- Closes one side of a drawer trolley between two corner posts and carries clip-on holders.
- Datum: the posts' outer side plane, with distances inward from it; lengths from mid-depth; heights from the floor.
- Each post's outer skin is 1 mm thick and ends 160 mm from mid-depth. A second foot, 16 mm wide, lies 116 to 132 mm from mid-depth with its outer face 28 mm in. The panel should join both, so that the post becomes a closed box.
- It stands on a sill at 218.8 mm and reaches the roof's underside at 868 mm.
- Drawer slides run 41.6 mm in.
- Holders have 5 mm pegs, 10 mm long, at 38 mm pitch both ways.
- Shares up to 800 N from the roof with the posts, and stiffens the trolley when it is pushed.
- Oily workshop, powder coated; 6,000 a year.

The panel has to touch each post at two depths, so it is a shallow pan turned outward. Its main face lies 27 mm in, against the posts' inner feet. At each edge a flange comes out 26 mm and ends in a 16 mm lap behind the post's outer skin. Welded at both places, the panel becomes the back wall of two boxes.

The recess also leaves 13.6 mm between the sheet and the slides, enough for the 9 mm of peg that comes through. There are 70 peg holes, five across and fourteen high, at 38 mm pitch. They are punched at 6 mm, so a 5 mm peg still enters after coating. Two columns of nine 14 × 9 mm slots lie between the weld feet and the bends, clear of both.

The sheet is 1 mm DC01. With 88 openings in two shapes on a regular grid, a turret punch suits it; the brake then makes the four bends.

The part in CadQuery (millimetres):

```python
"""Side panel.

x runs from mid-depth and z from the floor. y = 0 is the main face, 27 mm inside
the posts' outer side plane, and y grows outward.
"""

import cadquery as cq

BODY_X, BODY_Y = 330, 226  # half width and half depth over the posts
SILL_Z = 220
ROOF_Z = 869
SHEET = 1
BASE_T = 1.2
LAP = 16  # flanges for spot and plug welds
POST_D = 66
PANEL_X = 303  # face of the recessed side panel
PEG_D, PEG_PITCH, PEG_GRID, PEG_Z = 6, 38, (5, 14), 526
SLOT, SLOT_Y, SLOT_PITCH, SLOTS, SLOT_Z = (14, 9), 142, 60, 9, 520

m, y = SHEET / 2, BODY_Y - POST_D + SHEET / 2
flange = BODY_X - PANEL_X - SHEET - m
r_in, r_out = SHEET, 2 * SHEET  # bend radii

# half of the bent section, mirrored
panel = (
    cq.Workplane("XY", origin=(0, 0, SILL_Z - BASE_T))
    .moveTo(0, -SHEET)
    .hLineTo(y + m - r_out)
    .tangentArcPoint((r_out, r_out))
    .vLineTo(flange - m - r_in)
    .tangentArcPoint((r_in, r_in))
    .hLineTo(y + LAP)
    .vLineTo(flange + m)
    .hLineTo(y - m + r_out)
    .tangentArcPoint((-r_out, -r_out))
    .vLineTo(r_in)
    .tangentArcPoint((-r_in, -r_in))
    .hLineTo(0)
    .mirrorY()
    .extrude(ROOF_Z - SHEET - SILL_Z + BASE_T)
)

pegs = (
    cq.Workplane("XZ", origin=(0, 0, PEG_Z))
    .rarray(PEG_PITCH, PEG_PITCH, *PEG_GRID)
    .circle(PEG_D / 2)
    .extrude(SHEET)
)
slots = (
    cq.Workplane("XZ", origin=(0, 0, SLOT_Z))
    .rarray(2 * SLOT_Y, SLOT_PITCH, 2, SLOTS)
    .rect(*SLOT)
    .extrude(SHEET)
)

result = panel.cut(pegs).cut(slots)
```
